- The body of a centrifuge rotor, which carries four swinging buckets at 4,700 rpm.
- Datum: the rotor's axis, and the plane of the buckets' pivots as z = 0.
- Hub: a 40 mm spigot is pressed in from below, with its shoulder at z = -23. A knob clamps at z = +23.
- Buckets: 90° apart, pivots 112 mm from the axis. Each has two opposite slots 36.15 mm wide, open downward. The slots' floors lie 53.1 mm from the bucket's centre, and its outside is at 66 mm.
- A bucket swings through 90°, and its rim sweeps 72 mm about the pivot.
- Load: bucket and full bottle weigh 1.9 kg, centred at 0.14 m: 1.9 x 0.14 x 492² = 64.4 kN, taken as 65 kN each.
- Stress: at most a third of yield.
- The rotor must weigh under 15 kg with empty buckets.
- Leaks, water and ethanol reach it.
- 2,500 a year.

Each bucket hangs on two trunnions, so each trunnion carries about 33 kN. That calls for 17-4PH stainless steel, forged and aged to H925: a third of its yield is 357 MPa, against 168 for aluminium 7075.

Four arms fork to hold eight 36 mm trunnions. Each trunnion has a 7 mm root radius sunk 6 mm into the fork. The radius starts at 66 mm, just where the bucket ends, so it costs no extra overhang. I estimate 350 MPa at these roots, which is only 2% inside the limit and needs a test.

Two trunnions pull each arm with 1.41 x 32.5 = 46 kN. The neck is 44 mm deep and 12 mm wide on average, so the buckets alone cause about 87 MPa of mean tension.

Between the arms the body stops 38 mm from the axis, and the rims pass 2 mm away. The forks' outer ends are thinned to an 18 mm web, because metal out there adds load. An 11 mm hole passes through each web.

CAD program (build123d, mm):

```python
"""Rotor yoke."""

from math import cos, hypot, radians, sin, sqrt
from build123d import *

CUT = Mode.SUBTRACT


def polar(r, angle):
    return r * cos(radians(angle)), r * sin(radians(angle))


SPIGOT_D = 40
SWING_R = 112
YOKE_R, YOKE_HALF, BOSS_HALF, BOSS_R, FORK_Y, ARM_HALF, WAIST, FORGE_DRAFT = 155, 22, 23, 27, 67, 7, 38, 5
WEB_HALF, WEB_FROM, WEB_HOLE_R, WEB_HOLE = 9, 81, 138, 11
TRUNNION_D, TRUNNION_END, TRUNNION_EDGE, TRUNNION_ROOT = 36, 53.5, 3, 7  # each carries 33 kN at 4700 rpm
BAND_R = 66


def outline(points):
    """A face through points (u, v) or (u, v, corner radius)."""
    face = Face(Wire.make_polygon([p[:2] for p in points]))
    for u, v, r in (p for p in points if len(p) > 2):
        face = face.fillet_2d(r, [face.vertices().sort_by_distance((u, v, 0))[0]])
    return face if face.normal_at().Z > 0 else -face


def turned(points):
    """A solid of revolution about z through points (radius, z)."""
    return Solid.revolve(Plane.XZ * outline(points), 360, Axis.Z)


WEB_HOLES = [polar(WEB_HOLE_R, a) for a in (45, 135, 225, 315)]
TRUNNIONS = [Rot(0, 0, a) * Pos(SWING_R, 0) * Rot(s, 0, 0) for a in range(0, 360, 90) for s in (-90, 90)]
TRUNNION_WASTE = [(0, TRUNNION_END), (TRUNNION_D / 2, TRUNNION_END, TRUNNION_EDGE), (TRUNNION_D / 2, BAND_R + TRUNNION_ROOT, TRUNNION_ROOT),  # the root's radius is sunk into the fork
                  (29, BAND_R + TRUNNION_ROOT, 8), (42, 60), (42, 44), (0, 44)]


def yoke_forging(stock):
    """The forged cross about its parting plane, with rough trunnions and stock on the hub's faces."""
    shift = ARM_HALF * sqrt(2)
    side = [(WAIST, WAIST - shift, 30), (FORK_Y + shift, FORK_Y, 25), (YOKE_R + 10, FORK_Y)]
    with BuildPart() as yoke:
        with BuildSketch() as plan:
            Circle(YOKE_R)
            with PolarLocations(0, 4):
                add(outline(side + [(x, -y, *r) for x, y, *r in side[::-1]]), mode=CUT)
            fillet(plan.vertices().filter_by(lambda v: hypot(v.X, v.Y) > YOKE_R - 0.1), 5)
        extrude(amount=YOKE_HALF, taper=FORGE_DRAFT)
        fillet(yoke.faces().sort_by(Axis.Z)[-1].edges(), 2)
        recess = Solid.extrude_taper(Pos(0, 0, WEB_HALF) * outline([(WEB_FROM, WEB_FROM, 20), (YOKE_R, WEB_FROM), (YOKE_R, YOKE_R), (WEB_FROM, YOKE_R)]), (0, 0, YOKE_HALF), -7)
        with PolarLocations(0, 4):
            add(recess.fillet(6, recess.edges().group_by(Axis.Z)[0].filter_by(lambda e: max(e.center().X, e.center().Y) < YOKE_R - 1)), mode=CUT)
        add(turned([(0, 0), (BOSS_R + 2, 0), (BOSS_R + 2, YOKE_HALF), (BOSS_R + 1 - stock, BOSS_HALF + stock), (0, BOSS_HALF + stock)]))
        mirror(about=Plane.XY)
        r = TRUNNION_D / 2 + 1
        add(copies(turned([(0, TRUNNION_END - 7), (r, TRUNNION_END - 1, TRUNNION_EDGE + 1), (r, FORK_Y + 6), (0, FORK_Y + 6)]), TRUNNIONS))
    return yoke.part


def copies(part, places):
    return [at * part for at in places]


with BuildPart() as yoke:
    add(yoke_forging(0))
    add(copies(turned(TRUNNION_WASTE), TRUNNIONS), mode=CUT)
    Hole(SPIGOT_D / 2)
    with Locations(*WEB_HOLES):
        Hole(WEB_HOLE / 2)

result = yoke.part
```
